A fixed pin steers the rod of a swing clamp: the rod slides, and its groove makes it turn. Distances are from the rod's axis.
- Groove: 4 mm wide, floor at 2.5 mm, upright flanks up to 5.3 mm, 1.25 mm floor corners.
- Holder: a 4 mm hole from 7.15 mm out to a flat at 10.5 mm, where its edge is broken 0.3 mm.
- Beyond the flat, the cylinder wall stands at 13.5 mm; the pin must not touch it.
- A set screw with a 90 degree point and a 1.5 mm blunt tip presses inward, 0.3 mm above the pin's axis, and must lift the pin as it presses.
- Load with the clamp's arm blocked in mid-swing: 870 N across the pin at 4.55 mm.
- Greased, in filtered air. It must come out with pliers.
- 1,500 a year.

Sliding contact on a hard groove calls for a hard, smooth pin. I turn it from stainless 420, then harden and grind it.

The shank is 3.98 mm for a close fit in the holder. The nose is 3.92 mm, which leaves 0.08 mm between the flanks. Its tip stands 0.3 mm off the groove's floor, and its 1 mm rounding keeps it out of the corners. About 1.5 mm of straight nose bears on the flank.

When the arm is blocked in mid-swing, 870 N acts 2.6 mm from the holder: 870 × 2.6 / 6.19 = 365 MPa in the shank, well within hardened 420.

A 7 mm head rests on the flat and so sets the depth without adjustment. It is 2.3 mm thick, enough for pliers, and ends 0.7 mm short of the wall in the middle and nearly 0.3 mm at its rim. A 4.8 mm wide, 90 degree cone in it receives the screw.

The part in FreeCAD (millimetres):

```python
"""Guide pin 25."""

import FreeCAD as App
import Part
from FreeCAD import Vector

CHAMFER = 0.5
SQUARE_EDGE = 0.2  # break on the head's outer edge, and fillet under the head
COVER_FLAT = 3  # one flat down the spigot is the air way and the seat of the guide pin's head
PIN_PLAY, NOSE_PLAY = 0.02, 0.08  # in the rod cover, and between the flanks of the straight guide
NOSE_CLEAR, NOSE_CORNER = 0.3, 1  # off the groove's floor
PIN_HEAD, PIN_HEAD_T, PIN_CONE = 7, 2.3, 4.8  # the head has a 90 degree seat for the set screw
ROD = 12
PIN = 4
GROOVE_DEPTH = 3.5
SEAT = 27

groove_floor = ROD / 2 - GROOVE_DEPTH  # from the rod's axis, as are the next three
pin_tip = groove_floor + NOSE_CLEAR
cover_flat = SEAT / 2 - COVER_FLAT
pin_end = cover_flat + PIN_HEAD_T


def half_section(*points):
    """The sketch of a round piece, from (radius, height) corners."""
    corners = [Vector(r, 0, z) for r, z in points]
    return Part.Face(Part.makePolygon(corners + corners[:1]))


def circles(shape):
    """The circular edges of a shape."""
    return [e for e in shape.Edges if not e.Degenerated and isinstance(e.Curve, Part.Circle)]


# z = 0 is the tip. The round nose bears on the groove's flanks. The head lies on the rod cover's flat, which sets the depth,
# and stands free there for pliers once the cover is out
nose, shank, head = (PIN - NOSE_PLAY) / 2, (PIN - PIN_PLAY) / 2, PIN_HEAD / 2
step, shoulder, end = (r - pin_tip for r in (ROD / 2, cover_flat, pin_end))
pin = half_section(
    (0, 0), (nose, 0), (nose, step), (shank, step + CHAMFER), (shank, shoulder), (head, shoulder),
    (head, end - SQUARE_EDGE), (head - SQUARE_EDGE, end), (PIN_CONE / 2, end), (0, end - PIN_CONE / 2),
).revolve(Vector(0, 0, 0), Vector(0, 0, 1), 360)
tip_rim = [e for e in circles(pin) if abs(e.Curve.Center.z) < 0.01]
pin = pin.makeFillet(NOSE_CORNER, tip_rim)
neck_rim = [e for e in circles(pin) if abs(e.Curve.Center.z - shoulder) < 0.01 and e.Curve.Radius < head - 0.01]
pin = pin.makeFillet(SQUARE_EDGE, neck_rim)

result = pin
Part.show(result)
```
